- Clear cover over the display of a cordless handset.
- Datum: centre of the display opening, on the ledge that carries the cover.
- Ledge: surrounds an opening of 36.4 x 33 mm, all of which must stay clear to see through. The cover is glued to the ledge.
- Frame around it: opening 38.1 x 34.7 mm with 1.15 mm corners. Its face is crowned across the width to a 300 mm radius and is 2.2 mm above the ledge at the middle; the cover should lie flush.
- Display glass: 1.85 mm below the ledge's face; it must not be touched.
- Load: a thumb pressing with 50 N in the middle.
- Wiped, carried in pockets, used at 5 to 40 °C.
- Yearly need: 500,000.

Acrylic is clear, moulds well in a polished tool and scratches less easily than polycarbonate. The plate is 37.8 x 34.4 mm, which leaves 0.15 mm a side in the frame and rests 0.7 mm on the ledge all round. Nothing in its shape holds it in, so it is glued there with a thin line of clear adhesive, kept back from the opening. Its back is flat for the ledge, and its front follows the crown, so it is 2.2 mm thick in the middle and 1.6 mm at the sides.

For strength I treat it as a beam across the 33 mm opening, 1.6 mm thick throughout. 50 N gives 412 N·mm on 16 mm³, or 26 MPa, against about 65 MPa for the material. The sag on the same basis is about 1 mm, so it stays clear of the glass. The sides have 1.5° of draft, and there are no holes or clips to disturb the view.

The part in CadQuery (millimetres):

```python
"""Window, in the handset's axes: x across, y up from the foot, z out of the face.

The brief's datum lies at (0, 110.8, 4.8).
"""

import cadquery as cq

DRAFT = 1.5
LENGTH = 155
FACE = 7
CROWN_R = 300
INSIDE = 4.8
WINDOW_Y = 110.8
WINDOW = (37.8, 34.4)


def crown():
    """All that lies behind the handset's curved face."""
    return cq.Workplane("XZ", origin=(0, -5, FACE - CROWN_R)).circle(CROWN_R).extrude(-(LENGTH + 10))


tile = cq.Sketch().rect(*WINDOW).vertices().fillet(1)

window = (
    cq.Workplane("XY", origin=(0, WINDOW_Y, INSIDE))
    .placeSketch(tile)
    .extrude(FACE - INSIDE + 1, taper=DRAFT)
    .intersect(crown())
)

result = window
```
